A suspension fork needs soft stops at both ends of its stroke. One part should serve in all three places, each on a 10 mm steel rod.

- Two stops for compression: each rests on a tube end, 20 mm outside and 11 mm inside. A flat plug with an 11 mm hole comes down on it.
- One stop for extension: it sits between such a plug and a 21 mm head on the rod.
- It must stay where it is put on the rod, without fixings.
- Compression stops take up the last 4 mm of travel, at about 270 N each on a 1,500 N bump.
- The extension stop carries up to 280 N whenever the fork is at rest.
- Room: 27 mm across, 25 mm long.
- Grease, oil mist and frost.
- 90,000 a year.

Grease and oil point to nitrile rubber, and 4 mm of squeeze at about 270 N to a medium grade, 65 Shore A. Compression moulding suits a small solid ring in this number.

The length is 20 mm, so the last 4 mm of travel is a squeeze of one fifth. The outside is 22 mm at one end and tapers by 4 degrees a side to about 19 mm. The taper releases the part from its cavity, and the narrow end yields first, which softens the contact. Outer edges are rounded to 1.5 mm. Around it, 2.5 mm a side is left for the rubber to bulge.

The bore is 9.4 mm. Stretched over the 10 mm rod it grips by itself and needs no clip.

85 Shore A is too hard for the compression stops. Its modulus is about 13 N/mm² and the section about 260 mm², so a squeeze of one fifth takes at least 13 x 260 x 0.2 = 680 N, not 270 N. With it, each stop gives only about 1.6 mm on the 1,500 N bump, and the fork stops some 2.4 mm short of full travel. The chosen 65 Shore A (some 4.4 N/mm²) gives 4 mm at 230 to 290 N. The extension stop then stands squeezed by about 4 mm as well, and bulges to about 24 mm, within its room.

The force at 4 mm of squeeze, and the set that the extension stop takes under its constant load, are to be tested.

The part in OpenSCAD (millimetres):

```openscad
// Bumper.

$fn = 96;

// 65 Shore A
bumper_d = 22;
bumper_h = 20;
bumper_bore = 9.4;

top_d = bumper_d - 2 * bumper_h * tan(4);
edge_r = 1.5;
eps = 0.01;

// Right half of the tapered section, with its outer corners rounded
module bumper_profile() {
    intersection() {
        offset(r = edge_r)
            offset(delta = -edge_r)
                polygon([
                    [-bumper_d / 2, 0],
                    [bumper_d / 2, 0],
                    [top_d / 2, bumper_h],
                    [-top_d / 2, bumper_h]
                ]);
        translate([0, -eps])
            square([bumper_d, bumper_h + 2 * eps]);
    }
}

module bumper() {
    difference() {
        rotate_extrude()
            bumper_profile();
        translate([0, 0, -eps])
            cylinder(d = bumper_bore, h = bumper_h + 2 * eps);
    }
}

bumper();
```
